Last gear in a hand-cranked generator: it takes the drive from a large wheel and spins the motor's shaft 65/11 times as fast as that wheel.

Measure from the motor's front face.

- Shaft: 2 mm across, ending at 12 mm, with a flat along the last 8 mm that leaves 1.5 mm.
- Wheel: glass-filled nylon, 65 teeth, module 0.5, 20° pressure angle, profile shift −0.5, tips 33.4 mm across. Its axis is 19 mm away. Its teeth lie from 10.6 to 12.6 mm and can drift 0.25 mm either way.
- Room along the axis: 4.3 to 14.1 mm, between a fixed spacer and the end of another shaft.

Worst torque is 0.03 N m, in both directions, at 5,600 rpm. The teeth are greased. We build 50,000 a year.

The ratio sets 11 teeth at module 0.5. So few teeth would be undercut, so they get a profile shift of +0.5. That cancels the wheel's −0.5 and keeps the 19 mm centres.

Acetal runs well against nylon and moulds accurately. The glass fibres in the wheel will wear it faster than plain nylon would; the grease slows this. The tips are 6.9 mm across, and 1.2 mm of plastic remains between tooth roots and bore.

The bore is D-shaped and 0.05 mm tight. The press holds the pinion on, while the flat carries the torque, so the drive doesn't depend on the grip of the plastic. The bore is blind and 6.8 mm deep: pressing until it bottoms sets the position without a gauge. The wheel reaches past the end of the shaft, so the pinion runs on over a closed end to 13 mm and covers the wheel's drift. A small cone at the mouth leads the shaft in.

The part in CadQuery (millimetres):

```python
"""Motor pinion.

The bore opens at z = 0, 5.2 mm from the motor's front face, and z runs away from the motor.
MOTOR_X and PINION_X are measured from the generator's nose.
"""

from math import acos, cos, pi, radians, sin, sqrt, tan
import cadquery as cq

PRESS = 0.05
MOTOR_X = 52
ROTOR_D = 2
ROTOR_L = 12
ROTOR_FLAT = 1.5
# module, count, shift, tip_r
STEP_WHEEL, MOTOR_PINION = (0.5, 65, -0.5, 16.7), (0.5, 11, 0.5, 3.45)
PRESSURE_ANGLE, BACKLASH = 20, 0.1
AXLE_Z = -STEP_WHEEL[0] * (STEP_WHEEL[1] + MOTOR_PINION[1]) / 2
PINION_X, PINION_L = 57.2, 7.8
PINION_BORE_L = MOTOR_X + ROTOR_L - PINION_X  # blind: the pinion is pressed on until it bottoms
CHAMFER = 0.3


def gear_outline(gear, mate):
    """Involute teeth, one of them on +x, with roots that clear the mate's tips."""
    module, teeth, shift, tip_r = gear
    mate_tip_r = mate[3]
    angle, pitch_r = radians(PRESSURE_ANGLE), module * teeth / 2
    base_r = pitch_r * cos(angle)
    root_r = -AXLE_Z - mate_tip_r - module / 4
    thick = module * (pi / 2 + 2 * shift * tan(angle)) - BACKLASH / 2
    fillet_r = root_r + module / 4  # the root is rounded below the mate's tips
    start_r = max(base_r, fillet_r)
    mid_r = (start_r + tip_r) / 2

    def polar(r, tooth, turn=0):
        a = tooth * 2 * pi / teeth + turn
        return r * cos(a), r * sin(a)

    def flank(r, side, tooth):
        roll = acos(min(base_r / r, 1))
        half = thick / (2 * pitch_r) + tan(angle) - angle - tan(roll) + roll
        return polar(r, tooth, side * half)

    outline = cq.Workplane("XY").moveTo(*flank(fillet_r, -1, 0))
    for k in range(teeth):
        if start_r > fillet_r:
            outline = outline.lineTo(*flank(start_r, -1, k))
        outline = (
            outline.threePointArc(flank(mid_r, -1, k), flank(tip_r, -1, k))
            .threePointArc(polar(tip_r, k), flank(tip_r, 1, k))
            .threePointArc(flank(mid_r, 1, k), flank(start_r, 1, k))
        )
        if start_r > fillet_r:
            outline = outline.lineTo(*flank(fillet_r, 1, k))
        outline = outline.threePointArc(polar(root_r, k + 0.5), flank(fillet_r, -1, k + 1))
    return outline.close()


def rotor_end(press=0):
    """The D-cut end of the motor's shaft; less the press, the pinion's bore."""
    r = (ROTOR_D - press) / 2
    flat_x = ROTOR_FLAT - ROTOR_D / 2
    flat_y = sqrt(r**2 - flat_x**2)
    return (
        cq.Workplane("XY")
        .moveTo(flat_x, -flat_y)
        .threePointArc((-r, 0), (flat_x, flat_y))
        .close()
    )


lead_in_r = ROTOR_D / 2 + CHAMFER
lead_in = (
    cq.Workplane("XZ")
    .polyline([(0, 0), (lead_in_r, 0), (0, lead_in_r)])
    .close()
    .revolve(360, (0, 0), (0, 1))
)

result = (
    gear_outline(MOTOR_PINION, STEP_WHEEL)
    .extrude(PINION_L)
    .cut(rotor_end(PRESS).extrude(PINION_BORE_L))
    .cut(lead_in)
)
```
